Stacked 75 mm long, these sheets form the stator of a six-pole servo motor, which runs at 150 Hz, makes 7 N m at peak and is shrunk into an aluminium housing with a 68 mm seat. A rotor of 39.2 mm turns inside with 0.88 T in the air gap under its 16 mm wide poles, and nine coils, each spanning 60 degrees, need 18 equal slots for 43 wires of 0.67 mm with film round them. Counting angles from the middle of one slot, a 3 mm pin reaches in from the housing to 32.85 mm radius at 130 degrees; 3,000 motors are built a year.

At 0.5 mm a stack takes 150 sheets, 450,000 a year, so a progressive die is the only sensible way. M400-50A in that thickness keeps iron loss modest at 150 Hz.

The bore is 40 mm, for 0.4 mm of running clearance. A tooth gathers the flux of a 7 mm pitch; at 3.6 mm wide it runs at 0.88 x 7 / 3.6 = 1.7 T, about as far as this steel should go. The yoke of 4.9 mm carries half a pole, 1.3 to 1.5 T. The slots take what is left, with parallel-sided teeth, a round bottom and a 2 mm mouth for the wires.

The outside is 68.1 mm, for the shrink fit. Six shallow notches take the welds that join the stack, and a groove 3.1 mm wide clears the pin's tip by 0.15 mm. All of them lie behind teeth, where the yoke has iron to spare.

The model, in CadQuery:

```python
"""Lamination."""

from math import cos, radians, sin, tan
import cadquery as cq

DOWEL_D = 3
DOWEL_TIP = 32.85
STATOR_D = 68
STATOR_BORE = 40
SHEET = 0.5
SHRINK_FIT = 0.1
SLOTS = 18
SLOT_PITCH = 360 / SLOTS
TOOTH_W, SLOT_MOUTH, SLOT_TOP, SLOT_CENTRE = 3.6, 2, 21, 26.4
SLOT_R = SLOT_CENTRE * sin(radians(SLOT_PITCH / 2)) - TOOTH_W / 2
WELDS, WELD_NOTCH_R, WELD_NOTCH_DEPTH, WELD_TURN = 6, 1.5, 0.6, -SLOT_PITCH / 2
GUIDE_W, GUIDE_FLOOR, GUIDE_TURN = DOWEL_D + 0.1, DOWEL_TIP - 0.15, 6.5 * SLOT_PITCH  # the groove for the pin lies behind a tooth, between two welds


def polar(r, angle):
    return r * cos(radians(angle)), r * sin(radians(angle))


NOTCH_CIRCLE = STATOR_D + 2 * (WELD_NOTCH_R - WELD_NOTCH_DEPTH)


def slope(angle):
    return tan(radians(angle))


def pear_section(top, centre, radius):
    """Flat at x = top, with flanks that open by a slot pitch and run into a round end about x = centre."""
    x, y = polar(radius, 90 + SLOT_PITCH / 2)
    half = y - (centre + x - top) * slope(SLOT_PITCH / 2)
    return (
        cq.Workplane("XY")
        .moveTo(centre + x, y)
        .lineTo(top, half)
        .lineTo(top, -half)
        .lineTo(centre + x, -y)
        .threePointArc((centre + radius, 0), (centre + x, y))
        .close()
    )


slot = pear_section(SLOT_TOP, SLOT_CENTRE, SLOT_R).extrude(SHEET).val()
slots = (
    cq.Workplane("XY")
    .polarArray(0, 0, 360, SLOTS)
    .eachpoint(lambda loc: slot.moved(loc))
)
guide = (
    cq.Workplane("XY")
    .transformed(rotate=(0, 0, GUIDE_TURN))
    .moveTo(GUIDE_FLOOR + GUIDE_W / 2, 0)
    .rect(GUIDE_W, GUIDE_W)
    .extrude(SHEET)
)

lamination = (
    cq.Workplane("XY")
    .circle((STATOR_D + SHRINK_FIT) / 2)
    .circle(STATOR_BORE / 2)
    .extrude(SHEET)
    .cut(slots)
    .polarArray(STATOR_BORE / 2, 0, 360, SLOTS)
    .rect(4, SLOT_MOUTH)
    .cutBlind(SHEET)
    .polarArray(NOTCH_CIRCLE / 2, WELD_TURN, 360, WELDS)
    .circle(WELD_NOTCH_R)
    .cutBlind(SHEET)
    .cut(guide)
)

result = lamination
```
